Design the propeller that turns anticlockwise, seen from above, on a beginner's toy quadcopter. It must lift 0.44 N at 5,900 rpm for no more than 5 mN m, bend rather than cut when it meets a hand, and come off at home with a small screwdriver.

On the shaft's axis, heights from the floor, in mm: the shaft ends in a hexagon 2.4 across flats, top at z 42.5, tapped M1.6 for 3.5. The screw is M1.6 x 4 with a head 3.2 across and 1.3 high. The pod's top is at z 33. Around the shaft a guard collar leaves a bore of 7.4 up to about z 39. Guard struts climb from z 37 at radius 16 to z 44 at radius 63, and the guard's rail begins at radius 67.6. Nothing may stand above z 60. 200,000 a year.

Blades that meet hands and furniture should flex, so this is polypropylene, injection moulded in one piece.

Lift at modest speed asks for disc area. Two blades reach radius 63.1 mm, which leaves 4.5 mm to the guard's rail. The leading edge stays nearly level at z 50.6, while the trailing edge drops to z 42.6 at 15.5 mm along the blade. That sets the blade at 27° there and about 13° near the tip, where the air comes in faster. The chord is 17.5 mm at its widest, and the blade clears the struts by about 5 mm. Thickness falls from 1.3 to 0.8 mm.

The hub is tall, z 34 to 51.3, and slim enough for the collar. Only 3 mm of its hexagon socket fits size for size, so it pushes on by hand; below that it widens. The screw sits on a 1.2 mm web, its head more than 6 mm down in the hub, where fingers and hair can't catch it.

The model, in build123d:

```python
"""Propeller CCW."""

import math
from functools import cache
from build123d import *

DRAFT = 1  # degrees
SHAFT_TOP = 42.5
HEX_AF = 2.4
HUB_D, HUB_BOTTOM, HUB_TOP, CAP_D, CAP_HEIGHT = 5.4, 34, 51.3, 8, 2.2
HUB_GRIP, HUB_WEB = 3, 1.2  # the close part of its hexagon socket, and the web under its screw
BLADE_ROOT = [(0.5, 3.4, -2.4, 50.6, 50.3, 1.2), (4, 3.7, -3, 50.6, 49.7, 1.3), (8, 3.9, -5.2, 50.6, 47.9, 1.3), (12, 3.9, -8.4, 50.6, 45.3, 1.3), (15.5, 3.9, -11.7, 50.6, 42.6, 1.3)]
BLADE_OUTER = [BLADE_ROOT[-1], (59, 3.2, -6.4, 50.5, 48.2, 0.9), (61.8, 2.3, -5.9, 50.4, 48.5, 0.85), (63, 0.2, -4, 50.1, 49.1, 0.8)]
CAMBER, BLADE_EDGE, BLUNT = 0.06, 0.75, 0.35
M16 = (1.6, 0.35, 3.2, 1.3)
WELL_D = 3.5
DOWN = (Align.CENTER, Align.CENTER, Align.MAX)


def level(z):
    return Plane.XY.offset(z)


def post(d, tip, root, draft=DRAFT):
    """A drafted boss or core pin on the z axis, d across at its tip."""
    wide = d / 2 + abs(root - tip) * math.tan(math.radians(draft))
    return Solid.make_cone(d / 2, wide, abs(root - tip), Plane((0, 0, tip), x_dir=(1, 0, 0), z_dir=(0, 0, root - tip)))


def hexagon(af, tip, root, draft=DRAFT):
    """A hexagonal core pin, af across the flats at its tip."""
    grow = 2 * abs(root - tip) * math.tan(math.radians(draft))
    with BuildPart() as shape:
        for z, more in ((tip, 0), (root, grow)):
            with BuildSketch(level(z)):
                RegularPolygon((af + more) / 2, 6, major_radius=False)
        loft(ruled=True)
    return shape.part


def camber_line(row):
    """Leading edge, middle and trailing edge of a blade's section."""
    x, lead_y, trail_y, lead_z, trail_z, _ = row
    lead, trail = Vector(x, lead_y, lead_z), Vector(x, trail_y, trail_z)
    return lead, (lead + trail) / 2 + Vector(0, 0, CAMBER * (lead - trail).length * min(x / 15, 1)), trail


def blade_section(row):
    lead, middle, trail = camber_line(row)
    top, under = ([p + Vector(0, 0, side * t / 2) for p, t in ((lead, BLADE_EDGE), (middle, row[5]), (trail, BLADE_EDGE))] for side in (1, -1))
    back = (trail - lead).normalized() * BLUNT  # breaks both sharp corners
    top[0], under[2] = top[0] + back, under[2] - back
    tail, nose = (Wire.make_polygon(points, close=False).edges() for points in ((top[2], trail, under[2]), (under[0], lead, top[0])))
    return Wire([Edge.make_spline(top), *tail, Edge.make_spline(under[::-1]), *nose])


@cache
def make_propeller_ccw():
    with BuildPart() as blade:
        loft([Face(blade_section(row)) for row in BLADE_ROOT])
        loft([Face(blade_section(row)) for row in BLADE_OUTER], ruled=True)
    with BuildPart() as propeller:
        with Locations((0, 0, HUB_TOP)):
            Cylinder(CAP_D / 2, CAP_HEIGHT, align=DOWN)
        fillet(propeller.edges().group_by(Axis.Z)[-1], 0.25)
        add(post(HUB_D - 0.2, HUB_BOTTOM, HUB_TOP - 1, 0.6))
        with PolarLocations(0, 2):
            add(blade.part)
        add(hexagon(HEX_AF, SHAFT_TOP, SHAFT_TOP - HUB_GRIP, 0), mode=Mode.SUBTRACT)  # size for size: it pushes on by hand
        add(hexagon(HEX_AF, SHAFT_TOP - HUB_GRIP, HUB_BOTTOM - 1, 0.55), mode=Mode.SUBTRACT)
        add(hexagon(HEX_AF, HUB_BOTTOM + 0.7, HUB_BOTTOM - 0.1, 30), mode=Mode.SUBTRACT)
        add(post(WELL_D, SHAFT_TOP + HUB_WEB, HUB_TOP + 1, 0.55), mode=Mode.SUBTRACT)  # the screw lies deep in the hub
        with Locations((0, 0, HUB_TOP)):
            Hole(M16[0] / 2 + 0.1, HUB_TOP - SHAFT_TOP + 0.5)
    return propeller.part


result = make_propeller_ccw()
```
